Electricians reach the inverter's grid and data terminals through an opening of 271 x 110 mm in its inner lid. Please design the cover that seals this opening to IP65 and comes off at every visit.

From the opening's centre, x right and z up, six M4 threads lie at (±143,63.5), (±143,−55.5) and (0,±66.5). A bead round the opening stands 2 mm proud and is the metal stop. Steel spacers, 7 in diameter and 2 high, surround the screws. Foam 3 mm thick is stuck to your part. It measures 298 x 145 over its ears, is 9.5 wide on the short sides and only 4 between the screws of the long sides, and must stay squeezed by at least 25 %.

Room is 300 x 150. At x ±143 the outer cover leaves 6.2 in front of the bead, of which bonded sealing washer and screw head take 3.2.

Any metal must be earthed through its fixings. −20 to 50 °C, 30,000 a year.

The bead and spacers already set the foam's gap, so the cover can be a flat plate with no flange or step. It is pierced and blanked from aluminium 5052, 298 x 145 with R9 corners, to back the foam out to its ears.

Stiffness decides the thickness. At the 2 mm stop the foam is squeezed by a third. It falls to 25 % at a gap of 3 × 0.75 = 2.25 mm, so the plate may bow only 0.25 between screws 143 apart. The room in front allows 6.2 − 3.2 = 3.0 mm. I use 2.5, which is (2.5/1.5)³ = 4.6 times as stiff as a 1.5 mm sheet. The foam's narrow long sides keep its push low. The short sides bow more: there the foam is 9.5 wide and the screws stand 119 apart, so push times span⁴ is (9.5/4) × (119/143)⁴ = 1.1 times that of the long sides, which a middle screw also holds down. The bow should be measured there on first parts.

Six 4.5 mm holes clear the M4 screws, and the sealing washers under the heads close them. The aluminium stays bare, so that it touches the steel spacers metal to metal and is earthed through them.

CAD program (CadQuery, mm):

```python
"""Wiring lid.

The origin is the opening's centre, on the face that carries the foam; y is the brief's z.
OPENING_Z and the heights in WIRING_SCREWS are measured from the inverter's lowest edge.
"""

import cadquery as cq

SIDES = (-1, 1)
M4_CLEAR = 4.5


def both(*points):
    """Points (x, z) on the left and on the right."""
    return [(side * x, z) for side in SIDES for x, z in points]


OPENING_Z = 129.5
WIRING_LID = (298, 145, 9)
WIRING_LID_T = 2.5
WIRING_SCREWS = both((143, 193), (143, 74)) + [(0, 196), (0, 63)]
WIRING_HOLES = [(x, z - OPENING_Z) for x, z in WIRING_SCREWS]

width, height, radius = WIRING_LID

result = (
    cq.Workplane("XY")
    .rect(width, height)
    .extrude(WIRING_LID_T)
    .edges("|Z")
    .fillet(radius)
    .cut(
        cq.Workplane("XY")
        .pushPoints(WIRING_HOLES)
        .circle(M4_CLEAR / 2)
        .extrude(WIRING_LID_T)
    )
)
```
